Mains parts on a circuit board must be kept from the earthed steel case around them. In mm: x from the case's left, y from its front, z from its underside.
- Floor top z 0.8; board underside z 4.3; leads and screw heads under it reach down to z 1.9.
- Board: x 4 to 91, y 14 to 246, less a front right corner (x over 52, y under 36) and a rear left one (x under 43, y over 217.5). At x 44.5 to 89.5 a tongue, the card edge, runs on to y 258. It passes through an opening in the case's rear wall (y 247.2 to 248), which is 1 mm wider at each side and open down to z 0.
- Five 6 mm standoffs at x, y: 9, 19; 85.5, 67; 9, 153.5; 86.5, 146.5; 61.5, 231.
- Left wall: inside at x 1.6, with threaded collars at y 26 and 190. Mains parts beside it reach z 37.8.
- Right wall: a latch up to y 75; behind it a skirt of the lid, inside at x 93.4, from z 30 up.
- Mains parts end before y 186.
- The gap under the board at the rear, x 44.5 to 89.5, must be shut.
- Flame class V0. 60,000 a year.

The liner only has to insulate, so a 0.4 mm film is enough: polycarbonate, V0, cut on a steel-rule die and folded hot. It lies on the floor under the board, with 0.7 mm between it and the lowest leads. Holes of 6.6 mm drop over the standoffs and locate it, so it needs no fastener.

The outline follows the board, 0.4 mm wider at each side, and leaves out the two missing corners. Two flaps fold up. The left one rises to z 38, above the mains parts, and runs from y 33 to 186, between the two threaded collars. The right one starts at y 78, behind the latch, and stops at z 29, just under the lid's skirt.

At the rear a small lip folds up to z 4.1, 0.2 mm short of the board, and shuts the gap below it.

The model, in CadQuery:

```python
"""Liner. Film between the board and the case; its rear lip shuts the gap under the card edge."""

import math

import cadquery as cq

W = 95
L = 248
T, R = 0.8, 0.8  # sheet and its inside bend radius
GAP = 0.2  # between edges that meet
FLOOR_START = 13
SKIRT_START = 78
PCB_Z = 4.3
PCB_LEFT = 4
PCB_RIGHT = 91
PCB_REAR = 246
INLET_BAY, FAN_BAY = (52, 36), (43, 217.5)  # inner corners of its two cut-outs
TONGUE_LEFT = 44.5
TONGUE_RIGHT = 89.5
STANDOFFS, STANDOFF_D = [(9, 19), (85.5, 67), (9, 153.5), (86.5, 146.5), (61.5, 231)], 6
LINER_T, LINER_REAR = 0.4, 186
LINER_FLAPS = [(33, 38), (SKIRT_START, 29)]  # left and right: front edge and height


def folded(plane, start, wall, top, t=LINER_T, r=R):
    """Profile of a sheet that lies on the base from start, then bends up to top; wall is its upright's middle."""
    way = math.copysign(1, wall - start)
    outer, inner = wall + way * t / 2, wall - way * t / 2
    return (
        plane.moveTo(start, T)
        .lineTo(inner - way * r, T)
        .tangentArcPoint((outer, T + t + r), relative=False)
        .lineTo(outer, top)
        .lineTo(inner, top)
        .lineTo(inner, T + t + r)
        .tangentArcPoint((inner - way * r, T + t), relative=False)
        .lineTo(start, T + t)
        .close()
    )


left, right = PCB_LEFT - 0.4, PCB_RIGHT + 0.4
liner = (
    cq.Workplane("XY", origin=(0, 0, T))
    .polyline([
        (left, FLOOR_START), (INLET_BAY[0] + 2, FLOOR_START), (INLET_BAY[0] + 2, INLET_BAY[1] - 1), (right, INLET_BAY[1] - 1), (right, PCB_REAR),
        (FAN_BAY[0], PCB_REAR), FAN_BAY, (left, FAN_BAY[1]),
    ])
    .close()
    .extrude(LINER_T)
)

x = 2 * T + LINER_T
for wall, (front, top) in zip((x, W - x), LINER_FLAPS):
    flap = folded(cq.Workplane("XZ", origin=(0, front, 0)), W / 2, wall, top).extrude(front - LINER_REAR)
    liner = liner.union(flap)

lip = folded(cq.Workplane("YZ", origin=(TONGUE_LEFT, 0, 0)), LINER_REAR, L - LINER_T, PCB_Z - GAP).extrude(TONGUE_RIGHT - TONGUE_LEFT)
liner = liner.union(lip)

standoffs = cq.Workplane("XY").pushPoints(STANDOFFS).circle(STANDOFF_D / 2 + 0.3).extrude(PCB_Z)
liner = liner.cut(standoffs)

result = liner
```
